- Running surface of a driven roller that carries heavy machines over factory concrete at 10 m/min.
- Measured from the roller's axis and inner face:
  - Steel core, 120 mm in diameter and 90 mm wide, knurled and primed. Its rim has five grooves 3 mm wide and 2 mm deep, centred 13, 29, 45, 61 and 77 mm from the inner face.
  - The axis must stand 67.5 mm above the floor, unloaded.
  - A cover lies 69.5 mm above the axis. Steel walls stand 1.5 mm from the core's inner face and 2.5 mm from its outer face.
- It bears 25 kN, and 50 kN for moments on uneven floors, is scrubbed sideways with 15 kN when the skate turns on the spot, and passes the drive torque.
- It meets dust, swarf and oil, and must not mark floors like bare steel.
- Yearly need: 1,200.

Bare steel would mark the floor, and soft rubber would squash too far under 25 kN. I use a hard polyurethane, TPU, moulded straight onto the core.

The axle height sets the outside diameter at 135 mm, so the layer is 7.5 mm thick. A layer this thin on a steel core has little room to bulge towards the walls beside it. It clears the cover by 2 mm.

The tread fills the core's five grooves with ribs 2 mm high. These hold it against the 15 kN of side scrub, so the bond isn't alone in carrying it. Its edges are rounded to 3 mm, because a sharp edge would tear first when the roller scrubs. That leaves 84 mm of flat width, and 25 kN over it is 298 N/mm, doubled for moments on uneven floors. The core is the insert in the mould, so no separate fitting step is needed.

The model, in CadQuery:

```python
"""Tread."""

import cadquery as cq

ROLLER_D, ROLLER_W, TREAD_T, TREAD_EDGE = 135, 90, 7.5, 3
CORE_GROOVES, CORE_GROOVE_PITCH, CORE_GROOVE_W, CORE_GROOVE_DEPTH = 5, 16, 3, 2  # they key the tread against side scrub
CORE_D = ROLLER_D - 2 * TREAD_T

CORE_GROOVE_Z = [ROLLER_W / 2 + (k - (CORE_GROOVES - 1) / 2) * CORE_GROOVE_PITCH for k in range(CORE_GROOVES)]
CORE_RIM = [
    (CORE_D / 2, 0),
    *[
        (CORE_D / 2 - depth * CORE_GROOVE_DEPTH, z + side * CORE_GROOVE_W / 2)
        for z in CORE_GROOVE_Z
        for depth, side in ((0, -1), (1, -1), (1, 1), (0, 1))
    ],
    (CORE_D / 2, ROLLER_W),
]

tread = (
    cq.Workplane("XZ")
    .polyline([(ROLLER_D / 2, 0), (ROLLER_D / 2, ROLLER_W), *reversed(CORE_RIM)])
    .close()
    .revolve(360, (0, 0), (0, 1))
    .edges(cq.selectors.RadiusNthSelector(-1))
    .fillet(TREAD_EDGE)
)

result = tread
```
